- Job: stops a fold-down flap of a laser cutter, both when it shuts and when it lies open and level. One at each end of two flaps.
- Datum: the flap's pivot axis.
- Shut, the edge of the flap's end flange stands 6 behind the axis and runs up to about 70 above it.
- Open, the same edge lies 6 above the axis; its heel reaches 17 behind.
- The flange is 1.2 thick. Its outside runs 2 from the side of the opening and can drift 1 either way.
- It mounts on the side of the opening, a 1.2 steel wall that reaches 29 behind the axis.
- The opening is 750 wide; stock 650 wide must pass between the stops.
- Load: 100 N on the open flap's edge, 74.5 from the axis, gives about 320 N at each stop.
- Smoky indoor air. 1,200 a year.

One rectangular plate can do both jobs if two of its edges lie where the flange arrives. The front edge is 6 behind the pivot axis and stops the shut flap. The lower edge is 6 above the axis, and the heel bears up against it when the flap is level.

Thickness follows from the flap's drift. The far side of the flange can stand 2 + 1.2 + 1 = 4.2 from the wall, so a 3 mm plate could miss it. I take 6, which still leaves 750 - 12 = 738 for the stock. The plate is 23 deep and 57.5 high, so it backs the flange over most of its height. It is welded along its rear and upper edges only: the flange runs 1 to 4.2 from the wall, and a bead on the front or lower edge would hold it off.

The 320 N spreads over about 11 mm of a 1.2 flange, some 24 MPa, which mild steel carries easily. The blank is laser-cut S235 with no bend or hole, welded to the wall and powder coated with it.

The model, in build123d:

```python
"""Flap stop. A flap shuts on its front edge; open and level, the flap's heel bears on its lower edge.

y runs to the rear from the cabinet's front and z up from the floor: the flap's pivot axis is at y = 9, z = 661.5.
"""

from build123d import *

SLAB = 6
FLANGE = 15
HEEL, EAR = 3.5, 38  # gap under a door, where its heel swings; depth of what carries a stay, stop or switch
FLAP_Z = (638, 738)
PIVOT_IN = 20
PIVOT_DEEP = 9
FLAP_STOP_Z = (FLAP_Z[0] + HEEL + PIVOT_IN + FLANGE - PIVOT_DEEP, 725)


def block(x, y, z, mode=Mode.ADD):
    """A box between the given limits."""
    with Locations((min(x), min(y), min(z))):
        Box(abs(x[1] - x[0]), abs(y[1] - y[0]), abs(z[1] - z[0]), align=Align.MIN, mode=mode)


def both(size):
    return -size / 2, size / 2


with BuildPart() as plate:
    block(both(SLAB), (FLANGE, EAR), FLAP_STOP_Z)

result = plate.part
```
